A Hall sensor has to watch a magnet on a mower's floating shell, and this bracket holds it beside one of the shell's supports. With the datum on the deck, at the support's axis, a threaded guide of 14 mm diameter passes down through the bracket's foot and clamps it under a 22 mm flange. The 6 g sensor faces away from the axis: its back lies 22 mm out, and its two M3 screws are 16 mm apart, 61 mm above the deck. The support leans in a bump and sweeps an 18 mm radius up to 70 mm high. Vibration and damp are constant, and the sensor may not wander by more than 0.2 mm. Each year takes 1,600.

The sensor must stand high and close to a moving support, held only by what already clamps to the deck. An L of 2 mm 5052 aluminium, laser-cut with a single bend, does this without extra screws in the deck.

The foot has one 14.2 mm hole for the guide. Its far corners are rounded, and it is 28 mm wide, so the 22 mm flange bears fully on it.

The upright's outer face is the sensor's 22 mm plane. Its inner face is then at 20 mm, 2 mm outside the support's sweep. The sensor's screws have their heads on that face, though, and M3 cap heads, 3 mm high, come within 17.8 mm of the axis, 0.2 mm inside the sweep. The screws must therefore be changed to button heads, 1.65 mm high, which stay 1 mm clear, with the nuts on the sensor's side. The upright ends 69 mm up, just above the two 3.4 mm sensor holes.

Shaken at ten times gravity, the sensor pulls with 0.6 N. At 61 mm on a section of 28 × 2 mm, the upright bends by about 0.035 mm, and its own weight adds about as much. That is well inside the 0.2 mm allowed, so no rib is needed.

The model, in build123d:

```python
"""Tall sensor bracket."""

import math
from functools import cache
from build123d import *

def outline(points):
    """A flat face through corners (u, v) or (u, v, radius)."""
    face = Face(Wire.make_polygon([p[:2] for p in points]))
    for u, v, *radius in points:
        if radius and radius[0]:
            face = face.fillet_2d(radius[0], [min(face.vertices(), key=lambda c: math.hypot(c.X - u, c.Y - v))])
    return face if face.normal_at().Z > 0 else -face


def across(points, width):
    """A side view (x, z), drawn out evenly to both sides."""
    return Solid.extrude(Plane.XZ.offset(width / 2) * outline(points), (0, width, 0))


def bent(points, t, rolled=None):
    """The section of a sheet that lies to the left of the line through points, with the brake's radius, or a rolled one, in each bend."""
    r = rolled or BEND_R[t]
    normals = [Vector(a[1] - b[1], b[0] - a[0]).normalized() for a, b in zip(points, points[1:])]
    near, far = [], []
    for p, m, n in zip(points, normals[:1] + normals, normals + normals[-1:]):
        turn, q = m.cross(n).Z, Vector(p) + (m + n) * (t / (1 + m.dot(n)))
        radii = (0, 0) if abs(turn) < 1e-9 else (r + t, r) if turn > 0 else (r, r + t)
        near.append((*p, radii[0]))
        far.append((q.X, q.Y, radii[1]))
    return near + far[::-1]


def shifted(points, x, y):
    return [(u + x, v + y) for u, v in points]


def slab(points, z0, z1):
    """A plan (x, y), drawn out from z0 to z1."""
    return Solid.extrude(Plane.XY.offset(z0) * outline(points), (0, 0, z1 - z0))


def holes(d, points, z0, z1, plane=Plane.XY):
    """Cuts round holes in the piece being built, from z0 to z1 along the plane's normal."""
    add([plane * Solid.make_cylinder(d / 2, z1 - z0, Plane((u, v, z0))) for u, v in points], mode=Mode.SUBTRACT)


CLEAR = {3: 3.4, 4: 4.5, 5: 5.5, 6: 6.6, 8: 9}
BEND_R = {2: 2.5, 3: 4}  # inner radius by thickness
FRONT_SUPPORT, REAR_SUPPORT = (499, 110, 246), (90, 203, 271)  # x and y on the mower, and the height of the shell's outer face there
SENSOR_HOLES = [(-8, 0), (8, 0)]
SUPPORT_T = 2
GUIDE_HOLE = 14.2
RISER_HIGH = REAR_SUPPORT[2] - FRONT_SUPPORT[2]
SENSOR_X = 22
SENSOR_Z = 36


@cache
def make_sensor_bracket(raised=0):
    with BuildPart() as part:
        add(across(bent([(-14, 0), (SENSOR_X, 0), (SENSOR_X, raised + SENSOR_Z + 8)], SUPPORT_T), 28))
        add(slab([(-14, -14, 8), (30, -14), (30, 14), (-14, 14, 8)], 0, 90), mode=Mode.INTERSECT)
        holes(GUIDE_HOLE, [(0, 0)], 0, SUPPORT_T)
        holes(CLEAR[3], shifted(SENSOR_HOLES, 0, raised + SENSOR_Z), SENSOR_X - SUPPORT_T, SENSOR_X, Plane.YZ)
    return part.part


result = make_sensor_bracket(RISER_HIGH)
```
